Background: a switch closes each circuit by pressing a loose conductor across two fixed contacts. This is that conductor. Datum: its own centre.

- It carries 20 A continuously and 180 A for one second.
- A contact rivet, copper with a silver-nickel face, goes 3.9 mm to each side of the centre. Shank 1.4 mm, head 3 mm. The shank is made for 1 mm of grip.
- Springs 3 mm across sit round the rivets' tails and press with up to 2.7 N each.
- A plastic follower carries it at the middle in a slot 1.15 mm high and 3 mm wide. The slot is closed on one long side by a web, whose face lies 1.7 mm from the centre. The web must also locate the part lengthwise.
- The chamber is 13 mm long. On the side away from the web, ribs stand 2.6 mm from the centre.
- Quantity: 400,000 a year.

Copper keeps the heating low, and a flat blank is the cheapest shape for a press. It measures 11.2 × 4.8 mm and is 1 mm thick, to suit the rivets and the slot.

The web would cut into a plain rectangle, so one long edge has a notch 3.3 mm long and 0.8 mm deep. It straddles the 3 mm web with 0.15 mm at each end, and so holds the bridge lengthwise. What remains is 4.0 × 1 mm, or 5 A/mm² at 20 A. A second at 180 A heats it by about 10 K with no heat lost. At the 1.4 mm rivet holes 3.4 mm² of strip is left, and the copper shank makes up the rest.

The outer corners have a radius of 0.8 mm and the notch 0.35 mm. Holes are pierced first, then the outline is blanked. Tumbling removes the burrs, which could scrape the plastic slot.

The model, in FreeCAD:

```python
"""Bridge. The origin is the middle of the face that the rivets' heads sit on, 0.5 mm below the part's centre."""

import FreeCAD as App
import Part
from FreeCAD import Vector

PLAY = 0.15  # a side, between the notch and the follower's web
FOLLOWER_HEAD = 3
BRIDGE_L, BRIDGE_W, BRIDGE_T, BRIDGE_NOTCH = 11.2, 4.8, 1, 0.8
TIP_X = 3.9
TIP_SHANK = 1.4
TRACK_X = FOLLOWER_HEAD / 2 + PLAY


def upright_edges(shape):
    return [e for e in shape.Edges if abs(e.tangentAt(e.FirstParameter).z) > 0.99]


bridge = Part.makeBox(BRIDGE_L, BRIDGE_W, BRIDGE_T, Vector(-BRIDGE_L / 2, -BRIDGE_W / 2, 0))
bridge = bridge.makeFillet(0.8, upright_edges(bridge))

# the notch straddles the follower's web
notch = Part.makeBox(
    2 * TRACK_X, 2 * BRIDGE_NOTCH, BRIDGE_T, Vector(-TRACK_X, BRIDGE_W / 2 - BRIDGE_NOTCH, 0)
)
bridge = bridge.cut(notch)
bridge = bridge.makeFillet(
    0.35, [e for e in upright_edges(bridge) if abs(e.CenterOfMass.x) < TIP_X]
)

for x in (-TIP_X, TIP_X):
    bridge = bridge.cut(Part.makeCylinder(TIP_SHANK / 2, BRIDGE_T, Vector(x, 0, 0)))

result = bridge
Part.show(result)
```
